The long outer link of a 10 kg robot arm joins a roll reducer to the wrist. Distances run along the roll axis from the reducer output's front face.

- Reducer output: rim of 142 mm from -21 to 0, with twelve M5 screws from behind on a 130 mm circle. A fixed part ends at -23.
- Wrist: its face lies at 479, 109 mm across, with a 48 mm spigot 4 high and eight M6 threads on a 61 mm circle. Both joints must keep their angle: on top, midway between two screws, the reducer output has a 5 mm dowel hole at radius 65, and the wrist has one at radius 46.
- No wrist screws may show outside. The root is open while the wrist is fitted.
- Bending at the root up to 580 N m, torque 100 N m.
- Four thin leads run inside.
- Hose clamps with two M4 screws, 20 apart, at two places on top.
- A 4 mm pin marks zero at the root, at radius 79.5, on the left as seen from the reducer toward the wrist.
- From 50 mm onward it must pass a 250 mm opening. 400 a year.

Mass out here loads every joint behind it, so the link is a hollow A356 casting with a wall of about 6 mm along most of its length. A core forms the inside, and only the ends, the screw holes and the zero mark are machined.

It tapers from 148 mm at the root to about 87 near the tip, then flares to 109 for the wrist. Where it is 104 outside and 92 inside, the full root moment gives 580,000 × 52 / 2.23 million = 14 MPa, so strength is no issue.

The wrist's screws sit inside, on a flange 12 mm thick at the tip. A long straight driver reaches them from the root. For that the hollow never gets narrower than 75 mm: a screw at radius 30.5 with a 12 mm washer needs 73.

The root has a 142 mm seat, 22 deep, and M5 threads 12 deep. A 5 mm dowel hole at each end sets the angle. Two bosses carry the clamps, and a grooved lug takes the zero pin.

The model, in CadQuery:

```python
"""Forearm. z runs along the roll axis toward the wrist, with the reducer output's front face at z = 221; x is up."""

import math
import cadquery as cq

DRAFT = 1.2  # degrees on cast walls
STOCK = 3  # on cast faces that are machined
LEAD = 0.5
PITCH = {3: 0.5, 4: 0.7, 5: 0.8, 6: 1, 8: 1.25, 10: 1.5, 12: 1.75, 16: 2}
CORE_HOLE = {3: 2.5, 4: 3.3, 5: 4.2, 6: 5, 8: 6.8, 10: 8.5, 12: 10.2, 16: 14}
CLEAR = {3: 3.4, 4: 4.5, 5: 5.5, 6: 6.6, 8: 9, 10: 11}
DRILL_POINT = 140
JOINT_DOWEL = (5, 16)
MARK_W = 4  # at an axis's zero a setting pin of this size lies in the grooves on both sides of the joint


def polar(r, angle):
    return r * math.cos(math.radians(angle)), r * math.sin(math.radians(angle))


def ring(pcd, count, start=0):
    return [polar(pcd / 2, start + k * 360 / count) for k in range(count)]


def outline(points):
    """A sketch through points (x, y) or (x, y, corner radius)."""
    corners = [p[:2] for p in points]
    sketch = cq.Sketch().polygon(corners + corners[:1])
    for p in points:
        if len(p) > 2:
            sketch = sketch.reset().vertices(cq.selectors.NearestToPointSelector((p[0], p[1], 0))).fillet(p[2])
    return sketch.reset()


def turned(profile):
    """Revolves points (r, z) or (r, z, corner radius) about z."""
    return cq.Workplane("XZ").placeSketch(outline(profile)).revolve(360, (0, 0, 0), (0, 1, 0))


def holes(plane, spots, profile):
    """Tools for equal holes, each turned from a profile that goes down from the plane."""
    tool = turned(profile).val()
    return cq.Workplane(plane).pushPoints(spots).eachpoint(lambda loc: tool.moved(loc), True)


def tapped_holes(plane, spots, d, depth):
    core, floor = CORE_HOLE[d] / 2, depth + 2 * PITCH[d]
    tip = floor + core / math.tan(math.radians(DRILL_POINT / 2))
    return holes(plane, spots, [(0, 0), (d / 2, 0), (d / 2, -depth), (core, -depth), (core, -floor), (0, -tip)])


def dowel_holes(plane, spots, dowel):
    d, length = dowel
    depth = length / 2 + 1
    tip = depth + d / 2 / math.tan(math.radians(DRILL_POINT / 2))
    return holes(plane, spots, [(0, 0), (d / 2, 0), (d / 2, -depth), (0, -tip)])


def seat(d, floor, mouth, lead=LEAD):
    """A bore from its floor to its mouth, with a lead-in at the mouth."""
    r = d / 2
    return turned([(0, floor), (r, floor), (r, mouth - math.copysign(lead, mouth - floor)), (r + lead, mouth), (0, mouth)])


MARK4_R = 79.5
WAVE4_RIM = 142
WAVE4_Z = (200, 221)
WAVE4_RIM_SCREWS = ring(130, 12, 15)
WAVE4_DOWEL = [polar(65, 0)]
FOREARM_Z, FOREARM_WALL = (199, 700), 6
FOREARM_SKIN = [(74.5, 213), (74, 214), (74, 247, 30), (52, 335, 120), (43.2, 664, 45), (54.5, 691, 3)]  # radius, place, blend
TIP_FLANGE, TIP_PILOT, TIP_ROOM, TIP_BACK_FACE = 688, 48, 75, (76, 6)  # the back face: its diameter, and the width of its cutter
FORK_SCREWS, FORK_DOWEL = ring(61, 8, 22.5), [polar(46, 0)]
CLAMP_BOSSES, CLAMP_BOSS, CLAMP_BOSS_TOP = (405, 574), (15, 35), 66


def forearm_room():
    (a, b), w, hole = FOREARM_Z, FOREARM_WALL, TIP_PILOT / 2 - STOCK
    return turned([(0, a - 5), (54, a - 5), (54, 243, 6), (62, 262, 8), (52 - w, 335, 120), (TIP_ROOM / 2, 650), (TIP_ROOM / 2, TIP_FLANGE - STOCK, 2),
                   (hole, TIP_FLANGE - STOCK), (hole, b + 8), (0, b + 8)])


def clamp_boss():
    wide, long = CLAMP_BOSS
    half = (
        cq.Workplane("XZ")
        .center((36 + CLAMP_BOSS_TOP) / 2, 0)
        .rect(CLAMP_BOSS_TOP - 36, wide)
        .extrude(long / 2, taper=DRAFT)
        .faces("<Y").edges("|X").fillet(6)
        .edges().filter(lambda e: e.BoundingBox().xmin > CLAMP_BOSS_TOP - 1 and abs(e.Center().y) > 0.1)
        .fillet(2)
    )
    return half.union(half.mirror("XZ"))


def forearm_skin():
    a, b = FOREARM_Z
    skin = turned([(0, a - 5), (FOREARM_SKIN[0][0], a - 5), *FOREARM_SKIN, (54.5, b), (0, b)])
    boss = clamp_boss()
    for z in CLAMP_BOSSES:
        skin = skin.union(boss.translate((0, 0, z)))
    zero_mark = (
        cq.Workplane("XZ", origin=(0, -70, (a - 5 + 222) / 2))
        .placeSketch(cq.Sketch().rect(18, 222 - (a - 5)).vertices().fillet(2).reset())
        .extrude(11, taper=2)
    )
    return skin.union(zero_mark)


a, b = FOREARM_Z
reducer_face = cq.Plane((0, 0, WAVE4_Z[1]), (1, 0, 0), (0, 0, -1))
tip_face = cq.Plane((0, 0, b), (1, 0, 0), (0, 0, 1))
clamp_face = cq.Plane((CLAMP_BOSS_TOP, 0, 0), (0, 0, 1), (1, 0, 0))

result = (
    forearm_skin()
    .cut(forearm_room())
    .cut(cq.Workplane("XY", origin=(0, 0, a)).circle(90).extrude(-10))
    .cut(seat(WAVE4_RIM, WAVE4_Z[1], a))
    .cut(seat(TIP_PILOT, TIP_FLANGE - STOCK, b))
    .cut(cq.Workplane("XY", origin=(0, 0, TIP_FLANGE)).circle(TIP_BACK_FACE[0] / 2).extrude(-TIP_BACK_FACE[1]))
    .cut(tapped_holes(reducer_face, WAVE4_RIM_SCREWS, 5, 12))
    .cut(cq.Workplane(tip_face).pushPoints(FORK_SCREWS).circle(CLEAR[6] / 2).extrude(TIP_FLANGE - b))
    .cut(dowel_holes(reducer_face, WAVE4_DOWEL, JOINT_DOWEL))
    .cut(dowel_holes(tip_face, FORK_DOWEL, JOINT_DOWEL))
    .cut(tapped_holes(clamp_face, [(z, y) for z in CLAMP_BOSSES for y in (-10, 10)], 4, 8))
    # a zero mark in the rim
    .cut(cq.Workplane("XY", origin=(0, -MARK4_R - MARK_W, a - 1)).slot2D(3 * MARK_W, MARK_W, 90).extrude(15))
)
```
